- 1.6 million a year, for the plugs of a data cord. Each joins one unstripped wire to a spring of the jack.
- Datum: z = 0 at the plug's underside, x = 0 at the centre of the slit that takes the part.
- Slit in hard plastic: 1.4 mm long, 0.39 mm wide at its top, z = 5.5, narrowing slightly downward.
- Above it, a slot 0.52 mm wide runs from x = −2.5 to 1.9. The jack's spring enters from the −x end and presses with about 1 N, at z = 5.89 to 6.15.
- Wire: stranded copper, 0.95 mm over its insulation, centred at z = 2.35 in a 1.05 mm channel. It runs along x and ends at x = −1.5.
- 0.72 A; 750 insertions; indoor air up to 50 °C.
- A punch drives it straight down. Before that it stands 1 mm high, clear of the wire, and must stay put.
- Our thinnest strip is 0.4 mm.

At this volume the part is stamped in a progressive die. Phosphor bronze is stiff enough to pierce insulation and conducts well enough; gold over nickel keeps the sliding edge sound for 750 insertions. Strip of 0.4 mm presses into the 0.39 mm slit.

The head is 3.5 mm long and overhangs the slit at both ends, so it seats at z = 5.5 and puts the contact edge at 6.02, mid-band. Its corners have a 0.3 mm radius, up which the spring rides.

Two tangs, 0.85 mm apart, enter the strands in line with the wire. Each is 0.44 mm wide, no narrower than the strip is thick, and together they carry 0.72 A at about 2 A/mm². Their rounded points end 0.43 mm below the wire's centre, just above the channel's floor.

A barb on each edge of the shank stands about 0.2 mm past the slit's end, low enough to bite with the blade still 1 mm high.

The part in CadQuery (millimetres):

```python
"""Long blade."""

import cadquery as cq

WIRE_D = 0.95
CONTACT_Z = 6.02
SLOT_FLOOR = 5.5
SLIT_L = 1.4
LOW_Z = 2.35
BLADE_T = 0.4
HEAD_L = 3.5
BARB = 0.2
BARB_L = 0.7
BARB_Z = 4.35
TANG_PITCH, TANG_W, TANG_DEPTH, POINT_L = 0.85, 0.44, 0.53, 0.38


def blade_outline(wire_z):
    """Corners (x, height, radius) of a blade: rounded head, two barbs, and two pointed tangs that stand in the wire."""
    tip, root, edge = wire_z - TANG_DEPTH, wire_z + WIRE_D / 2, SLIT_L / 2 - 0.04
    tang = [((TANG_PITCH - TANG_W) / 2, tip + POINT_L, 0.3), (TANG_PITCH / 2, tip, 0.1), ((TANG_PITCH + TANG_W) / 2, tip + POINT_L, 0.3)]
    shank = [(0.18, root, 0.15), *tang, (edge, root, 0), (edge, BARB_Z - BARB_L, 0), (SLIT_L / 2 + BARB, BARB_Z, 0.08),
             (edge, BARB_Z + 0.1, 0), (edge, SLOT_FLOOR, 0)]
    head = [(HEAD_L / 2, SLOT_FLOOR, 0), (HEAD_L / 2, CONTACT_Z, 0.3)]
    return shank + head + [(-x, z, r) for x, z, r in reversed(shank + head)]


def make_blade(wire_z):
    corners = blade_outline(wire_z)
    blade = cq.Workplane("XZ").polyline([(x, z) for x, z, r in corners]).close().extrude(BLADE_T / 2, both=True)
    for x, z, r in corners:
        if r:
            blade = blade.edges(cq.selectors.NearestToPointSelector((x, 0, z))).fillet(r)
    return blade


result = make_blade(LOW_Z)
```
